Joins a small gear motor to the screw actuator standing over it, in the lift of a smart trash can. Heights count from the gearbox's top face; both axes are in line.

- Motor shaft: 5.4 mm diameter with two flats 3.7 mm apart, 9 mm long.
- Actuator: its foot is at 13.4 mm. In it is a hole for a 4.8 mm cross axle with 1.8 mm arms, 8 mm deep.
- Between them the coupling turns in a fixed bore of 13 mm diameter.
- Torque: up to 0.08 N m, the motor's stall. Speed: 167 rpm, both ways, ten seconds at a time.
- It goes on and comes off along the axis, with no fastener.
- Indoors. Two a year.

Both ends are shaped to drive, so the part needs only a socket below and a cross above. For two pieces I print it in PETG, solid and in 0.1 mm layers, standing on its socket.

The body is 10 mm across, which leaves 1.5 mm all round in the bore. It runs from 1.4 to 13.1 mm, so it rubs neither on the gearbox nor on the actuator's foot. The socket has 0.3 mm of play over the flats and takes in 7.6 mm of shaft. Above it, 4.1 mm of solid material carries the cross.

The cross is 4.6 mm over 1.6 mm arms and enters the actuator by 7.7 mm. It is the weakest section. At 0.08 N m its shear stress is about 80 × 1.6 / 10.4 = 12 N/mm², and this acts between the printed layers. Hence the solid fill; a stall test should confirm it. The socket's mouth and the cross's tip are chamfered for blind assembly.

CAD program (CadQuery, mm):

```python
"""Coupling. From the two flats of the gearbox's shaft to the actuator's cross hole."""

import cadquery as cq

SHAFT_D, SHAFT_FLATS, SHAFT_L = 5.4, 3.7, 9  # the TT motor's shaft with two flats
SEAT_Z = 13.4
FIT = 0.3
AXLE, AXLE_ARM, AXLE_L = 4.8, 1.8, 8  # Technic cross axle: diameter, arms, and depth of the actuator's hole for it


def cross_axle(play=0):
    return (
        cq.Sketch()
        .rect(AXLE + 1, AXLE_ARM + play)
        .rect(AXLE_ARM + play, AXLE + 1)
        .circle((AXLE + play) / 2, mode="i")
        .clean()
    )


def two_flats(play=0):
    return (
        cq.Sketch()
        .circle((SHAFT_D + play) / 2)
        .rect(2 * SHAFT_D, SHAFT_FLATS + play, mode="i")
    )


axle = (
    cq.Workplane(origin=(0, 0, SHAFT_L))
    .placeSketch(cross_axle(-0.2))
    .extrude(SEAT_Z + AXLE_L - SHAFT_L - 0.3)
)
shaft = cq.Workplane().placeSketch(two_flats(FIT)).extrude(SHAFT_L)

coupling = (
    cq.Workplane(origin=(0, 0, 1.4))
    .circle(5)
    .extrude(SEAT_Z - 1.7)
    .union(axle)
    .faces(">Z")
    .edges()
    .chamfer(0.3)
    .cut(shaft)
    .faces("<Z")
    .edges(cq.selectors.BoxSelector((-4, -4, 1), (4, 4, 2), boundingbox=True))
    .chamfer(0.4)
)

result = coupling
```
